Four of these carry an aluminium heating plate above the floor of a sheet steel tray. They keep its heat from the tray and let it grow: at 300 °C each moves 0.6 mm outward with the plate.

Heights count from the floor's upper face. The plate's underside is at 35 mm, with a blind M4 thread. The floor is 1 mm thick and has a slot of 9 x 7 mm under each mount, long side outward. An M4 screw comes up from below, through the mount and into the plate. Under its head lie disc springs and a washer of 12 mm; they pull with 190 N. The floor itself must not be clamped.

Round the mount is a tube of 14 mm bore, from 0.5 to 29 mm, and above it 12 mm holes in the heater, from 31 mm up. Plate and load put 12 N on each mount. The hot aluminium yields at an estimated 20 MPa. The floor is some 200 K cooler. Yearly need: 1,200.

The mount has to be firm on the plate yet loose on the tray. A spigot does that: 6.5 mm wide and 1.2 mm long, it passes through the 1 mm floor, and the screw's washer seats on its end. So 0.2 mm stays free, and the mount slides. In the slot it has 1.25 mm each way for the 0.6 mm of growth.

It is turned from stainless 303, which cuts easily and conducts heat poorly. The column is 8 mm with a 4.5 mm bore, 34.4 mm² of metal. It passes about 16 × 34.4e-6 × 200 / 0.035 = 3.1 W. It presses on the plate with (190 + 12) / 34.4 = 5.9 MPa, well under the 20 MPa of the hot alloy.

A sole of 11 x 2 mm spans the 7 mm slot and rests on the floor at both sides. In the 14 mm tube it has 1.5 mm all round, enough for its travel. All four are 35 mm high, so that they share the load.

CAD program (FreeCAD, mm):

```python
"""Platen mount. The screw clamps the spigot, which is longer than the tray is thick: the sole is free to slide."""

import FreeCAD as App
import Part
from FreeCAD import Vector

THIN = 1
PLAY = 0.2
MOUNT_H = 35
SOLE_D = 11
SOLE_T = 2
SPIGOT_D = 6.5
SPACER_D = 8
CLEAR = {3: 3.4, 4: 4.5, 5: 5.5}

spacer = Part.makeCylinder(SPACER_D / 2, MOUNT_H)
sole = Part.makeCylinder(SOLE_D / 2, SOLE_T)
spigot = Part.makeCylinder(SPIGOT_D / 2, THIN + PLAY, Vector(0, 0, -THIN - PLAY))
hole = Part.makeCylinder(CLEAR[4] / 2, MOUNT_H + 10, Vector(0, 0, -5))

mount = spacer.multiFuse([sole, spigot]).cut(hole).removeSplitter()

result = mount
Part.show(result)
```
